An oven door of about 15 kg stands on this bottom hinge, which is screwed to the cabinet's front by two M6 screws 30 mm apart; the point midway between them is the datum. The door's upright axis lies 15 mm to the right and 52.5 mm in front of it, and its bearing rests on a face 21 mm below it; a pivot pin on that axis and a stop pin 18.6 mm to the right and 24.1 mm in front, both 7.92 mm in diameter, are welded in and point up. A push of 50 N on the fully open door puts a couple of about 14 N·m on the two pins, the hinge is in plain view in a laboratory, and 1,500 are needed a year.

The door's weight acts far in front of the screws, so the bend carries the main load. An angle of 4 mm mild steel S235, 52 mm wide, sees 150 x 52.5 / 139 mm³ = 57 MPa there, against a yield of 235 MPa. Laser cutting and one bend, with an inner radius of 5 mm, make it without special tools.

The level leg reaches 66 mm forward, which leaves 9.5 mm of metal in front of the pivot hole. The upright leg rises 13 mm above the screws. The stop's couple lies in the plane of the level leg, where the 52 mm width is stiff; the screws take it as 14 / 0.03 = 470 N each.

The pin holes are 8 mm, for a close fit before welding, and the screw holes 6.6 mm, for adjustment. The free corners are rounded to 3 mm. Chrome goes on after welding, so it covers the joints too.

CAD program (FreeCAD, mm):

```python
"""Bottom hinge.

x = 0 is the middle of the door, y = 0 the cabinet's front, z = 0 the middle of the cabinet's height;
x points right, y into the cabinet, z up. The point midway between the screws lies at (259, 0, -238).
The hinge is drawn upside down at the cabinet's top, then mirrored to its place at the bottom.
"""

import math

import FreeCAD as App
import Part
from FreeCAD import Vector

HEIGHT = 516
TOP = HEIGHT / 2
DOOR_FRONT, DOOR_BACK = -68, -37
HINGE_W, HINGE_T, HINGE_H, HINGE_REACH, HINGE_X, HINGE_GAP = 52, 4, 38, 66, 259, 1
HINGE_Z = TOP + HINGE_GAP
HINGE_SCREWS = [(HINGE_X + x, z) for z in (-238, 238) for x in (-15, 15)]
AXIS_X, AXIS_Y = 274, (DOOR_FRONT + DOOR_BACK) / 2
PIN_D = 8
PIN_PLAY = 0.08
DOOR_SWING, DOOR_STOP_AT = 220, 21  # a second pin in each hinge meets the door's face so far from the axis
DOOR_STOP = Vector(AXIS_X, AXIS_Y, 0) + App.Rotation(Vector(0, 0, 1), DOOR_SWING).multVec(
    Vector(-DOOR_STOP_AT, DOOR_FRONT - AXIS_Y - (PIN_D - PIN_PLAY) / 2, 0))
HINGE_PINS = [(AXIS_X, AXIS_Y), (DOOR_STOP.x, DOOR_STOP.y)]


def holes(points, d, direction, reach=5):
    return [Part.makeCylinder(d / 2, 2 * reach, point - direction * reach, direction) for point in points]


def hinge_bracket(underside):
    z = underside + HINGE_T
    low = z - HINGE_H
    x = HINGE_X - HINGE_W / 2
    inner = 1.25 * HINGE_T
    outer = inner + HINGE_T

    def bend(radius):
        """Quarter circle from the upright leaf to the level one."""
        middle = radius * math.sqrt(0.5)
        return Part.Arc(
            Vector(x, radius - outer, z - outer),
            Vector(x, middle - outer, z - outer + middle),
            Vector(x, -outer, z - outer + radius),
        ).toShape()

    section = Part.Wire([
        Part.makeLine(Vector(x, 0, low), Vector(x, 0, z - outer)),
        bend(outer),
        Part.makeLine(Vector(x, -outer, z), Vector(x, -HINGE_REACH, z)),
        Part.makeLine(Vector(x, -HINGE_REACH, z), Vector(x, -HINGE_REACH, underside)),
        Part.makeLine(Vector(x, -HINGE_REACH, underside), Vector(x, -outer, underside)),
        bend(inner),
        Part.makeLine(Vector(x, -HINGE_T, z - outer), Vector(x, -HINGE_T, low)),
        Part.makeLine(Vector(x, -HINGE_T, low), Vector(x, 0, low)),
    ])
    hinge = Part.Face(section).extrude(Vector(HINGE_W, 0, 0))

    # the corners at the free ends of both leaves
    corners = [
        e for e in hinge.Edges
        if abs(e.Length - HINGE_T) < 1e-5
        and (abs(e.CenterOfMass.y + HINGE_REACH) < 1e-5 or abs(e.CenterOfMass.z - low) < 1e-5)
    ]
    hinge = hinge.makeFillet(3, corners)

    screws = holes([Vector(px, 0, pz) for px, pz in HINGE_SCREWS], 6.6, Vector(0, 1, 0))
    pins = holes([Vector(px, py, z) for px, py in HINGE_PINS], PIN_D, Vector(0, 0, 1))
    return hinge.cut(screws + pins)


result = hinge_bracket(HINGE_Z).mirror(Vector(0, 0, 0), Vector(0, 0, 1))
Part.show(result)
```
